Needed: 500 a year of the housing that holds a finger's sideways drive in a robot hand. Datum: the finger's shaft is Z, its first bending axis lies at z 0, x points to the fingertip (mm).

- Shaft bearing MF126, 6 × 12 × 4, z 9 to 13, flange 13.6 × 0.8 on top. Worm wheel above it, 17.2 across. A lid at z 20 centres in the wheel's room.
- Worm, 9.6 across, along y at x −12, z 14.7. Thrust bearing 8 × 3.5 at y 3.5 to 7, then a 4.5 × 1.6 bush.
- Gearmotor 13 × 16 along y at x −23.5, z 11.2, from y −7, where a gear plate closes the side.
- Angle board, 0.8 thick, under the lid: x −30.8 to 5.3, y 4.3 to 8.9, with a foot to y −5.7 at the root. A 2.5 mm lead leaves it forward; another and the gearmotor's leave rearward.
- The finger's drum, 17 across and 19 wide, swings below.

Modules stand 22 apart. Worm thrust peaks at 154 N. Screw patterns are yours; the palm, or a thumb bracket at the root, will match.

Width is the tight limit: 22 mm of pitch allows a 21.5 mm body. Worm and gearmotor therefore lie across it side by side, in bores entered from the gear plate's side. The far wall is thin, 0.8 mm behind the motor and 0.7 mm behind the bush's relief, and 0.3 mm less where the shallow grooves outside cross them. The worm's thrust doesn't land there: it meets the full ring round the 4.5 mm bush seat.

I mill it from 7075 and bore worm and motor first, while the block still closes round them. The wheel's room is 17.6 mm, and its mouth also centres the lid. Underneath, a scoop of 12.5 mm radius clears the drum, whose corner swings at 12.3 mm where the housing begins, at z 3.5.

Three M2 threads below hold it to the palm. The root face has three more and two dowel holes, so one housing serves fingers and thumb.

CAD program (FreeCAD, mm):

```python
"""Base housing. Gearmotor and worm lie across it, side by side. The worm wheel stands between the stem's two bearings."""

import math
import FreeCAD as App
import Part
from FreeCAD import Vector

CORNER_R = 1.6
KNUCKLE_NOTCH = (2.6, 2.3)
SNUG = 0.02
PLAY = 0.05
SEAT_PRESS = 0.01
LEAD_IN = 0.3
BOARD_T = 0.8
BASE_X, BASE_Y = (-34.5, 10), (-11.5, 10)
BASE_FRONT = 3.5
BASE_SHELF = 9
BASE_SPLIT = 20
BASE_SHOULDER, SCOOP_R, SCOOP_BLEND = -10, 12.5, 5
BASE_CORNERS = (7, 1)
SEAM_X, SEAM_Z, SEAM_DEEP = -12, 13, 0.3
TOOLING_HOLE, TOOLING_D, TOOLING_DEEP = (-11.8, 7.7), 1.5, 4
STEM_BEARING, STEM_FLANGE = (6, 12, 4), (13.6, 0.8)  # MF126-2RS
LID_BEARING = (5, 11, 4)
WORM_MODULE = 0.6
WORM_D = 8.4
WORM_TEETH = 26
WORM_Z, WORM_HALF, WORM_ROOM_D = 14.7, 3.5, 9.8
END_PLAY = 0.01
WHEEL_ROOM_D = 17.6
THRUST_BEARING = (3, 8, 3.5)
WORM_BUSH = (3, 4.5, 1.6)
MOTOR_GEAR = (32, 0, 0.4)
WORM_GEAR = (28, 0, 0.4)
GEARMOTOR_D = 13
GEARMOTOR_L = 16
GEARMOTOR_DIP = 17
SIDE_END = -5.3
PLATE_SCREW, SIDE_SCREWS = (-18.3, 17.4), [(-14.5, 6), (-32.4, 8.5)]
STRIP_X, STRIP_Y, FOOT = (-30.8, 5.3), (4.3, 8.9), (-26.8, -5.7)  # the angle board
ANGLE_SCREWS = [(-7, 7.3), (-17.4, 7.3)]
ANGLE_GAP = 0.15
MOUTH_Y, MOUTH_Z, CHANNEL_X = 2.5, 13, (-5, 7.8)
LID_SCREWS = [(6.4, -8.2), (-18.1, 0.5), (-32.5, 7.2)]
SEAT_SCREWS = [(-15.5, 3.4), (-15.5, -1.2), (-31.8, 6.2)]
ROOT_SCREWS = [(-4.3, 5.35, 4), (2.5, 5.35, 4), (7.3, 13, 5.4)]  # place, and grip in the thumb's bracket
ROOT_DOWELS, ROOT_SCREW_L = [(-0.9, 5.35), (4.6, 16)], 8
LINE_W = 1
METRIC = {1.6: (0.35, 1.8, 3, 1.6, 1.5), 2: (0.4, 2.2, 3.8, 2, 1.5), 2.5: (0.45, 2.7, 4.5, 2.5, 2), 3: (0.5, 3.4, 5.5, 3, 2.5)}
DOWEL_D = 2
WORM_OFFSET = (WORM_D + WORM_MODULE * WORM_TEETH) / 2
WORM_SEAT = WORM_HALF + THRUST_BEARING[2]
WORM_NOSE = WORM_SEAT + WORM_BUSH[2]
BUSH_END = WORM_NOSE + 0.1
WORM_AT = (-WORM_OFFSET, WORM_Z)
SIDE_CENTRES = MOTOR_GEAR[2] * (MOTOR_GEAR[0] + WORM_GEAR[0]) / 2
GEARMOTOR_AT = (-WORM_OFFSET - SIDE_CENTRES * math.cos(math.radians(GEARMOTOR_DIP)), WORM_Z - SIDE_CENTRES * math.sin(math.radians(GEARMOTOR_DIP)))
WHEEL_SEAT = BASE_SHELF + STEM_BEARING[2]
WHEEL_FLOOR = WHEEL_SEAT - STEM_FLANGE[1]
LID_TOP = BASE_SPLIT + LID_BEARING[2]
ANGLE_FLOOR = BASE_SPLIT - ANGLE_GAP - BOARD_T
LOOP_Y = sum(STRIP_Y) / 2
X, Y, Z = Vector(1, 0, 0), Vector(0, 1, 0), Vector(0, 0, 1)


def bore(d, start, length, direction=Z):
    return Part.makeCylinder(d / 2, length, start, direction)


def tapped(d, depth, mouth, inward):
    """A blind thread, drilled two pitches deeper."""
    pitch = METRIC[d][0]
    return [bore(d, mouth, depth, inward), bore(d - pitch, mouth, depth + 2 * pitch, inward)]


def block(xs, ys, zs):
    return Part.makeBox(xs[1] - xs[0], ys[1] - ys[0], zs[1] - zs[0], Vector(xs[0], ys[0], zs[0]))


def outline(z, corners):
    """A level face with square corners, each given as x, y and radius."""
    points = [Vector(x, y, z) for x, y, _ in corners]
    bends = []
    for i, (_, _, radius) in enumerate(corners):
        point = points[i]
        back = (points[i - 1] - point).normalize()
        ahead = (points[(i + 1) % len(points)] - point).normalize()
        middle = point + (back + ahead) * (radius * (1 - math.sqrt(0.5)))
        bends.append((point + back * radius, middle, point + ahead * radius))
    edges = []
    for i, (start, middle, end) in enumerate(bends):
        if corners[i][2]:
            edges.append(Part.Arc(start, middle, end).toShape())
        edges.append(Part.LineSegment(end, bends[(i + 1) % len(bends)][0]).toShape())
    return Part.Face(Part.Wire(edges))


def area(xs, ys, radius, z):
    return outline(z, [(xs[0], ys[0], radius), (xs[1], ys[0], radius), (xs[1], ys[1], radius), (xs[0], ys[1], radius)])


def base_outline(z):
    return outline(z, [
        (BASE_X[0], BASE_Y[0], 0),
        (BASE_X[1], BASE_Y[0], BASE_CORNERS[0]),
        (BASE_X[1], BASE_Y[1], BASE_CORNERS[1]),
        (BASE_X[0], BASE_Y[1], 0),
    ])


def angle_board_outline(z, gap=0):
    left, right = STRIP_X[0] - gap, STRIP_X[1] + gap
    low, high = STRIP_Y[0] - gap, STRIP_Y[1] + gap
    foot_x, foot_y = FOOT[0] + gap, FOOT[1] - gap
    return outline(z, [
        (left, foot_y, 1 + gap),
        (foot_x, foot_y, 1 + gap),
        (foot_x, low, 1 - gap),
        (right, low, 1 + gap),
        (right, high, 1 + gap),
        (left, high, 1 + gap),
    ])


def side_rebate():
    """Where the gear plate and its cover lie."""
    return block((BASE_X[0], SIDE_END), (BASE_Y[0], -WORM_SEAT), (0, LID_TOP))


wide, deep = KNUCKLE_NOTCH
housing = base_outline(BASE_SHELF).extrude(Z * (BASE_SPLIT - BASE_SHELF))
housing = housing.fuse(block((BASE_X[0], BASE_SHOULDER), BASE_Y, (BASE_FRONT, BASE_SHELF))).removeSplitter()
cuts = [side_rebate()]

# room for the knuckle to swing
scoop = Part.makeCylinder(SCOOP_R, BASE_SHELF)
cuts.append(scoop.makeFillet(SCOOP_BLEND, [e for e in scoop.Edges if e.CenterOfMass.z > BASE_SHELF - 0.01]))

stem_d = STEM_BEARING[1] - SEAT_PRESS
cuts.append(bore(stem_d, Vector(0, 0, BASE_SHELF), BASE_SPLIT - BASE_SHELF))

# the wheel's room, open to the gear plate; its seam lies in the opening
opening_angle = 217
wheel_room = bore(WHEEL_ROOM_D, Vector(0, 0, WHEEL_FLOOR), BASE_SPLIT)
wheel_lead_in = Part.makeCone(WHEEL_ROOM_D / 2, WHEEL_ROOM_D / 2 + LEAD_IN, LEAD_IN, Vector(0, 0, BASE_SPLIT - LEAD_IN))
cuts += [
    wheel_room.rotated(Vector(0, 0, 0), Z, opening_angle),
    block((SIDE_END - 3, 0), (-WORM_SEAT, 0), (WHEEL_FLOOR, WHEEL_FLOOR + BASE_SPLIT)),
    Part.makeCone(stem_d / 2, stem_d / 2 + LEAD_IN, LEAD_IN, Vector(0, 0, WHEEL_FLOOR - LEAD_IN)),
    wheel_lead_in.rotated(Vector(0, 0, 0), Z, opening_angle),
]

# worm
x, z = WORM_AT
thrust_d = THRUST_BEARING[1] + PLAY
cuts += [
    bore(WORM_ROOM_D, Vector(x, -WORM_SEAT, z), WORM_SEAT + WORM_HALF + 0.3, Y),
    bore(thrust_d, Vector(x, 0, z), WORM_SEAT + END_PLAY, Y),
    Part.makeCone(thrust_d / 2 + LEAD_IN, thrust_d / 2, LEAD_IN, Vector(x, WORM_HALF + 0.3, z), Y),
    bore(WORM_BUSH[1], Vector(x, 0, z), BUSH_END, Y),
    bore(WORM_BUSH[1] - 0.2, Vector(x, 0, z), BUSH_END + 0.6, Y),
]

# gearmotor
x, z = GEARMOTOR_AT
cuts.append(bore(GEARMOTOR_D + PLAY, Vector(x, -WORM_SEAT, z), GEARMOTOR_L + 0.2, Y))
for x, z in [PLATE_SCREW] + SIDE_SCREWS:
    cuts += tapped(1.6, 3.7, Vector(x, -WORM_SEAT, z), Y)

# angle board
cuts.append(angle_board_outline(ANGLE_FLOOR, 0.1).extrude(Z * BASE_SPLIT))
for x, y in ANGLE_SCREWS:
    cuts += tapped(1.6, 2.8, Vector(x, y, ANGLE_FLOOR), -Z)

# room under the board's sensor
channel = area(CHANNEL_X, (STRIP_Y[0] - 0.1, STRIP_Y[1] + 0.1), 1.1, BASE_SPLIT - deep - ANGLE_GAP)
cuts.append(channel.extrude(Z * BASE_SPLIT))
cuts.append(block((0, BASE_X[1]), (LOOP_Y - wide / 2, LOOP_Y + wide / 2), (BASE_SPLIT - deep, BASE_SPLIT)))  # the knuckle loop's notch

# both leads leave here
mouth = area((BASE_X[0] - 5, FOOT[0] + 0.1), (BASE_Y[0], MOUTH_Y), CORNER_R, MOUTH_Z)
cuts.append(mouth.extrude(Z * BASE_SPLIT))

# seams
seam_y = (BASE_Y[1] - SEAM_DEEP, BASE_Y[1])
cuts.append(block((SEAM_X - LINE_W / 2, SEAM_X + LINE_W / 2), seam_y, (0, BASE_SPLIT)))
cuts.append(block(BASE_X, seam_y, (SEAM_Z - LINE_W / 2, SEAM_Z + LINE_W / 2)))

cuts.append(bore(TOOLING_D, Vector(TOOLING_HOLE[0], TOOLING_HOLE[1], BASE_FRONT), TOOLING_DEEP))
for x, y in LID_SCREWS:
    cuts += tapped(1.6, 3.2, Vector(x, y, BASE_SPLIT), -Z)
for x, y in SEAT_SCREWS:
    cuts += tapped(2, 3.7, Vector(x, y, BASE_FRONT), Z)
for y, z, grip in ROOT_SCREWS:
    cuts += tapped(2, ROOT_SCREW_L - grip + 0.7, Vector(BASE_X[0], y, z), X)
for y, z in ROOT_DOWELS:
    cuts.append(bore(DOWEL_D + SNUG, Vector(BASE_X[0], y, z), 3.5, X))

for tool in cuts:
    housing = housing.cut(tool)

result = housing.removeSplitter()
Part.show(result)
```
